The lashing rail round our carrier's deck stands on steel posts, but the deck is 3 mm aluminium on a plastic hull rim. Something must take the posts' pull and spread it along the edge. Yours is the bow's share, 100 a year.

Datum: the deck's centre line at its bow edge.
- The edge runs 115 mm straight to each side, then round a 585 mm radius, then straight aft. The sides are 1,400 mm apart. Matching strips join yours 665 mm aft of the bow edge.
- Four posts, 20 mm tube leaning out 43 degrees, are welded on at 24 and 72 degrees round each arc, counted from the side. Their feet are centred 27 mm in from the edge. The rail's centre is 45 mm above your strip's top.
- M5 bolts into the hull's rim stand 25 mm in from the edge: one on the centre line, and every 16 degrees from 0 to 80 on each arc.
- A strap can pull on the rail with 3 kN. The strip is outdoors and gets wet.

Steel posts can't be welded to an aluminium deck, so the strip is steel. It is 6 mm thick and lies on the deck along its very edge. It bends hardest beside a post's weld, which is why I take S355 instead of mild steel; a pull test on the rail has to confirm it.

The posts set that thickness. A post is 45 / cos 43° = 61.5 mm long, so 3 kN square to it puts 185 Nm into its foot, 92 Nm to each side, while 48 x 3 mm of S355 yields in twist at about 30 Nm (48 x 3² / 3 = 144 mm³, at 205 MPa). Even a third of the pull would bring that to yield. At 6 mm the strip holds about 110 Nm a side (48 x 6² / (3 + 1.8 x 6 / 48) = 536 mm³), and still 100 Nm where a rivet's hole narrows it to 43.8 mm. I ask the designer of the matching strips for 6 mm too, so that posts and rail all stand 3 mm higher than on 3 mm strips. The rivets need a grip of 9 mm, and M5 x 16 bolts still reach 7 mm into the rim's nuts.

A leaning 20 mm tube has a foot 27 mm long. Centred 27 mm in, it reaches from 13 to 41 mm. A width of 48 mm leaves 7 mm inboard for the weld, and 13 outboard.

Thirteen 5.5 mm holes take the bolts to the hull. Between them, sixteen 4.2 mm holes take rivets to the deck. Two of these stand 3 degrees either side of each post, so that the pull goes into the deck right there.

The strip is cut in one piece, with both arcs, so its only joints are the two at its ends. Its edges are broken by 0.3 mm. Bare steel would rust out here, and wet aluminium corrodes against it, so the strip is painted all over after welding, before it is riveted to the deck.

CAD program (build123d, mm):

```python
"""Bow strip. x runs across, y toward the bow, z up. The origin is on the deck's top, on its centre line, 1,585 mm aft of the bow edge."""

import math
from build123d import *

def sin(a):
    return math.sin(math.radians(a))


def cos(a):
    return math.cos(math.radians(a))


SIDES = (-1, 1)
DECK_X, DECK_STERN, DECK_BOW, DECK_STERN_R, DECK_BOW_R = 700, -1310, 1585, 155, 585
BREAK = 0.3
SEAM_X, SILL_X, HATCH_L, HATCH_FROM = 234, 440, 1020, -1120
BEARER_YS = [HATCH_FROM + k * HATCH_L for k in range(3)]
ANCHOR_SCREW_X = 620
ANCHOR_SCREW_PITCH = 40
SCREW_OFF, SCREW_STEPS, CROSS_SCREW_X, OUTRIGGER_SCREW_XS = 11, (-470, -160, 160, 470), 120, ((SEAM_X + SILL_X) / 2, 540)
STRIP_W, STRIP_T, RIM_BOLT_IN, RIM_BOLT_PITCH = 48, 6, 25, 160  # at 3 mm thick, a post's pull would twist the strip past yield
RIM_RIVET, RIVET_OFF = 4, 32  # between the bolts, and either side of each stanchion's foot
STANCHION_YS, STANCHION_STERN_X, STANCHION_STERN_ARC, STANCHION_BOW_ARCS = (-660, -20, 620), 295, 48, (24, 72)
CLEARANCE = {3: 3.4, 4: 4.5, 5: 5.5, 6: 6.6, 8: 9, 10: 11, 12: 13.5}


def grid(dx, dy, at=(0, 0)):
    """The two or four corners of a hole pattern."""
    return [(at[0] + i * dx / 2, at[1] + j * dy / 2) for i in (SIDES if dx else (0,)) for j in (SIDES if dy else (0,))]


def deck_outline(inset=0):
    with BuildSketch() as sketch:
        with Locations((0, (DECK_BOW + DECK_STERN) / 2)):
            Rectangle(2 * (DECK_X - inset), DECK_BOW - DECK_STERN - 2 * inset)
        fillet(sketch.vertices().group_by(Axis.Y)[0], DECK_STERN_R - inset)
        fillet(sketch.vertices().group_by(Axis.Y)[-1], DECK_BOW_R - inset)
    return sketch.sketch


def round_deck(inset, ys, stern_xs, stern_arcs, bow_arcs):
    """Stations (x, y, heading outward) along the deck's edge, on both sides."""
    right = [(DECK_X - inset, y, 0) for y in ys] + [(x, DECK_STERN + inset, -90) for x in stern_xs]
    for radius, y, arcs in ((DECK_STERN_R, DECK_STERN + DECK_STERN_R, [-a for a in stern_arcs]), (DECK_BOW_R, DECK_BOW - DECK_BOW_R, bow_arcs)):
        right += [(DECK_X - radius + (radius - inset) * cos(a), y + (radius - inset) * sin(a), a) for a in arcs]
    return [(-x, y, 180 - a) for x, y, a in right] + right


RIM_BOLT_YS = [BEARER_YS[1] + k * RIM_BOLT_PITCH for k in range(-6, 7)]
RIM_BOLTS = [(x, y) for x, y, _ in round_deck(RIM_BOLT_IN, RIM_BOLT_YS, (75, 225, 375, 525), (15,), range(0, 81, 16))] + [(0, DECK_BOW - RIM_BOLT_IN)]
BETWEEN_BOLTS = [y - RIM_BOLT_PITCH / 2 for y in RIM_BOLT_YS[1:]]
RIM_RIVETS = [(x, y) for x, y, _ in round_deck(
    RIM_BOLT_IN, [y for y in BETWEEN_BOLTS if y not in STANCHION_YS] + [y + s * RIVET_OFF for y in STANCHION_YS for s in SIDES],
    (150, STANCHION_STERN_X - RIVET_OFF, STANCHION_STERN_X + RIVET_OFF, 450), [STANCHION_STERN_ARC + s * 14 for s in SIDES],
    [8, 40, 56, 86] + [a + s * 3 for a in STANCHION_BOW_ARCS for s in SIDES])] + [(0, DECK_STERN + RIM_BOLT_IN)]
HATCH_YS = [y + HATCH_L / 2 for y in BEARER_YS[:2]]
STRINGER_SCREWS = [(x, y + step) for x in (-SCREW_OFF, SCREW_OFF) for y in HATCH_YS for step in SCREW_STEPS]
DECK_SCREWS = [(s * seam + x, y) for seam in (SEAM_X, SILL_X) for s in SIDES for x, y in STRINGER_SCREWS]
DECK_SCREWS += [p for y in BEARER_YS for x in (CROSS_SCREW_X, *OUTRIGGER_SCREW_XS) for p in grid(2 * x, 2 * SCREW_OFF, (0, y))]
DECK_SCREWS += [p for y in STANCHION_YS for p in grid(2 * ANCHOR_SCREW_X, ANCHOR_SCREW_PITCH, (0, y))]


def deck_piece(x0, x1, y0, y1, thickness, holes=(), width=0):
    """What lies of the deck's outline between those lines; with a width, only a strip along its edge."""
    holes = [(RIM_RIVET + 0.2, p) for p in RIM_RIVETS] + [(CLEARANCE[5], p) for p in RIM_BOLTS + DECK_SCREWS] + list(holes)
    with BuildPart() as piece:
        with BuildSketch():
            add(deck_outline())
            if width:
                add(deck_outline(width), mode=Mode.SUBTRACT)
            Polygon((x0, y0), (x1, y0), (x1, y1), (x0, y1), align=None, mode=Mode.INTERSECT)
            for d in sorted({d for d, _ in holes}):
                with Locations(*[p for size, p in holes if size == d]):
                    Circle(d / 2, mode=Mode.SUBTRACT)
        extrude(amount=thickness)
    return piece.part


PAST = 2000
part = deck_piece(-PAST, PAST, BEARER_YS[2], PAST, STRIP_T, width=STRIP_W)

with BuildPart() as piece:
    add(part)
    chamfer([edge for face in piece.faces().filter_by(Plane.XY) for wire in face.wires() if len(wire.edges()) > 2 for edge in wire.edges()], BREAK)

result = piece.part
```
